- Joins the three folding legs of a table tripod to the head it carries. Datum: centre of the lower face, z up.
- Legs: 120° apart, on 3 × 14 mm pins 10 mm from the axis at z = 1.5. Each tongue is 9 mm wide, with its top face 4.5 mm from the pin's axis. It must stop at a slope of 24.2° and fold to vertical; its tail sweeps 5.9 mm round the pin.
- Spring washers beside the tongues need flanks 9.6 mm apart.
- Cap: closes the underside at z = 0. Its central boss is 11.8 mm across and 2.2 high. Three 2.2 mm thread-forming screws, 9 mm from the axis midway between legs, reach z = 8.
- Head: sits on a flat 17.2 mm across at z = 15.5, on a steel 1/4-20 stud standing 4.7 proud. The stud's hexagon head is 13 mm across flats and 3 thick; it must neither turn nor pull out.
- Load: 0.9 N m from one leg, about 80 N on its stop.
- Dry rooms; 200,000 a year.

The stud must resist turning and pulling, so I mould the hub in ABS over its hexagon head. The head lies at z = 10 to 13, with 2.5 mm of plastic above it.

Three slots open downward, so one mould core forms them together with the pin seats, and the legs go in from below. Each slot's roof slopes at 24.2° near the rim and stops the tongue there. Further in, the slot is higher, to clear the tail of a folded leg. Chamfers 0.4 mm wide at the slots' mouths lead the spring washers in.

A central post ends 0.15 mm above the cap's boss. Screw holes 1.8 mm across and 12 deep leave room below the screws' tips, and narrow pockets outside them keep the plastic from lying in lumps. The outside is widest, 32 mm, at z = 4.5, where the mould parts, and drafts away both ways. The top is dished by 0.8 mm inside a rounded rim.

CAD program (CadQuery, mm):

```python
"""Hub."""

from math import cos, radians, sin
import cadquery as cq

DRAFT, WALL, PLAY = 1, 2, 0.15
UNC_D = 6.35
PILOT_D = 1.75
HUB_H = 15.5
HUB_WAIST = 4.5
HUB_TOP_R, HUB_R, HUB_FOOT_R = 14.5, 16, 15
DISH_R, DISH = 12.5, 0.8  # the top is sunk inside a rounded rim
CAP_SCREW_R = 9
REST_R, REST_Z = 5.9, 2.2  # boss of the cap, on which the legs' tails rest
HUB_STUD_L, HEX_AF, HEX_T, HEX_Z = 4.7, 13, 3, 10  # tripod screw to ISO 1222, with its hexagon head moulded in
PIVOT_R = 10
PIN_D = 3
PIN_L = 14
WASHER_SEAT_R = 4.1
LEAD_IN = (0.4, 0.8)
LEG_SLOPE = 24.2
TONGUE_R = 4.5
SLOT_W = 9.6


def polar(r, angle):
    return r * cos(radians(angle)), r * sin(radians(angle))


def revolved(*points):
    """A closed outline in the XZ plane, turned about Z."""
    return cq.Workplane("XZ").polyline(points).close().revolve(360, (0, 0, 0), (0, 1, 0))


def slot_mouth():
    """The chamfers on a leg's slot, to both sides of the seam between hub and cap."""
    half = [(SLOT_W / 2 - 0.05, -LEAD_IN[1]), (SLOT_W / 2 + LEAD_IN[0], 0), (SLOT_W / 2 - 0.05, LEAD_IN[1])]
    return (
        cq.Workplane("YZ")
        .workplane(offset=PIVOT_R - WASHER_SEAT_R)
        .polyline(half + [(-y, z) for y, z in reversed(half)])
        .close()
        .extrude(PIVOT_R)
    )


def pilots(depth):
    """The cored holes for the thread-forming screws, from z = 0 up."""
    return cq.Workplane().pushPoints(CAP_SCREWS).circle(PILOT_D / 2 + 0.04).extrude(depth, taper=0.6)


PIVOT = cq.Location((PIVOT_R, 0, PIN_D / 2), (0, 1, 0), LEG_SLOPE)
CAP_SCREWS = [polar(CAP_SCREW_R, 60 + 120 * k) for k in range(3)]


def make_hub_stud():
    root, start, top = UNC_D / 2 - 0.4, HUB_H - 0.5, HUB_H + HUB_STUD_L
    corner_r = HEX_AF / 2 / cos(radians(30))
    head = (
        cq.Workplane()
        .workplane(offset=HEX_Z)
        .polyline([polar(corner_r, 30 + 60 * k) for k in range(6)])
        .close()
        .extrude(HEX_T)
    )
    return head.union(
        revolved((0, HEX_Z), (root, HEX_Z), (root, start), (UNC_D / 2, start), (UNC_D / 2, top), (0, top))
    )


# its roof and the cap's boss stop the leg
above_leg = cq.Workplane(cq.Plane(PIVOT)).workplane(offset=TONGUE_R).rect(60, 60).extrude(30)
slot = (
    cq.Workplane()
    .center(PIVOT_R + 2, 0)
    .rect(16, SLOT_W)
    .extrude(HEX_Z - WALL, taper=DRAFT)
    .cut(above_leg)
)
for length, height in ((7, HEX_Z - WALL), (4, HUB_H - 2.5)):  # room for the folded leg's tail, and coring
    slot = slot.union(
        cq.Workplane()
        .center(PIVOT_R + 2.5 - length / 2, 0)
        .rect(length, SLOT_W)
        .extrude(height, taper=DRAFT)
    )
slot = slot.union(  # pin seat
    cq.Workplane("XZ")
    .center(PIVOT_R, 0)
    .slot2D(2 * PIN_D + 0.2, PIN_D + 0.1, 90)
    .extrude(PIN_L / 2 + PLAY, both=True)
)

coring = (
    cq.Workplane()
    .center(12, 0)
    .placeSketch(cq.Sketch().rect(1.8, 6.5).vertices().fillet(0.6))
    .extrude(HUB_H - 3.5, taper=DRAFT)
)

stud, mouth, rim, post = make_hub_stud(), slot_mouth(), HUB_H + DISH, REST_Z + PLAY
hub = (
    revolved((REST_R + 0.2, 0), (HUB_FOOT_R, 0), (HUB_R, HUB_WAIST), (HUB_TOP_R, rim), (DISH_R, rim),
             (DISH_R - DISH / 2, HUB_H), (0, HUB_H), (0, HEX_Z), (2, HEX_Z), (2.15, post), (REST_R + PLAY, post))
    .faces(">Z")
    .edges(cq.selectors.RadiusNthSelector(-1))
    .fillet(1.8)
    .cut(stud)
)
for angle in (0, 120, 240):
    hub = (
        hub.cut(slot.rotate((0, 0, 0), (0, 0, 1), angle))
        .cut(mouth.rotate((0, 0, 0), (0, 0, 1), angle))
        .cut(coring.rotate((0, 0, 0), (0, 0, 1), angle + 60))
    )
hub = hub.cut(pilots(HUB_H - 3.5))

result = hub
```
